Each objective on our microscope's turret has to click into place, and this part makes the click. Datum: the turret's axis and its upper face. The turret's rim has a radius of 31.25 mm and runs 2.5 mm down from that face before a chamfer. It has three notches, 120 degrees apart, each part of a 3.5 mm bore centred 31.9 mm from the axis.

The fixed dish above has a flat pad, 32 mm from the axis and facing outwards. Measured sideways from the radius where a notch must stop, to the right as seen from outside, the pad spans 14 to 25.5 mm and has two M2 holes at 17.5 and 22.5 mm, 3 mm above the turret's face. Children turn the turret both ways with one hand. No lubrication, no rust. 20,000 a year.

A single leaf of stainless spring strip, 0.5 mm thick, can be mount, spring and nose at once. It is blanked, pierced and formed on a multi-slide. Two 2.2 mm holes fix it to the pad; two, so that it can't pivot and shift the stop.

From the pad it steps down to the rim's level and narrows to 3.3 mm. The nose is a 90 degree V with equal slopes, so it rides out in both directions. Its outside radius is 2.5 mm, larger than the notch's 1.75 mm, so it rests on both edges of the notch and centres without play.

Unloaded, the nose reaches 30.1 mm from the axis. The notch holds it about 0.5 mm out and the rim 1.2 mm, so it is always preloaded. Taken as a plain strip 14 mm long, it then sees about 850 MPa on the rim: spring temper stands that, soft stainless would stay bent. The feel of the click has to be tried.

CAD program (CadQuery, mm):

```python
"""Detent leaf, unloaded.

Origin: its upper corner on the pad, 25 mm sideways from the radius where a notch stops,
32 mm from the turret's axis and 5.5 mm above the turret's upper face.
x runs along the leaf to the nose, y down and z outwards.
"""

import math

import cadquery as cq

LEAF_T, LEAF_R, LEAF_L, LEAF_V, LEAF_HOLES = 0.5, 2, 25, 2.85, [(2.5, 2.5), (7.5, 2.5)]

LEAF_FLAT = [(0, 0), (11, 0), (16, 5.7), (LEAF_L + 4, 5.7), (LEAF_L + 4, 9), (12, 9), (8, 5), (0, 5)]

# Sharp corners of the strip's two sides, as (x, z)
half = LEAF_T / 2
miter = half * math.tan(math.radians(22.5))
diagonal = half * math.sqrt(2)
tip = half / math.sqrt(2)

knee_top = (LEAF_L - LEAF_V + miter, LEAF_T)
knee_bottom = (LEAF_L - LEAF_V - miter, 0)
vee_top = (LEAF_L, half - LEAF_V + diagonal)
vee_bottom = (LEAF_L, half - LEAF_V - diagonal)
end_x, end_z = LEAF_L + 2.3, 2.3 - LEAF_V + half


def bends(a, b):
    """Selects the two bend edges through the (x, z) corners a and b."""
    return cq.selectors.NearestToPointSelector((a[0], 0, a[1])) + cq.selectors.NearestToPointSelector((b[0], 0, b[1]))


# Strip with bends of inner radius LEAF_R
strip = (
    cq.Workplane("XZ")
    .polyline([
        (-1, 0),
        knee_bottom,
        vee_bottom,
        (end_x + tip, end_z - tip),
        (end_x - tip, end_z + tip),
        vee_top,
        knee_top,
        (-1, LEAF_T),
    ])
    .close()
    .extrude(15, both=True)
    .edges(bends(knee_bottom, vee_top))
    .fillet(LEAF_R)
    .edges(bends(knee_top, vee_bottom))
    .fillet(LEAF_R + LEAF_T)
)

# Outline that trims the strip; the corners beyond its end stay sharp
flat = (
    cq.Workplane("XY")
    .polyline(LEAF_FLAT)
    .close()
    .extrude(5, both=True)
    .edges("|Z")
    .edges("not >X")
    .fillet(1)
)

holes = cq.Workplane("XY").pushPoints(LEAF_HOLES).circle(2.2 / 2).extrude(LEAF_T)

result = strip.intersect(flat).cut(holes)
```
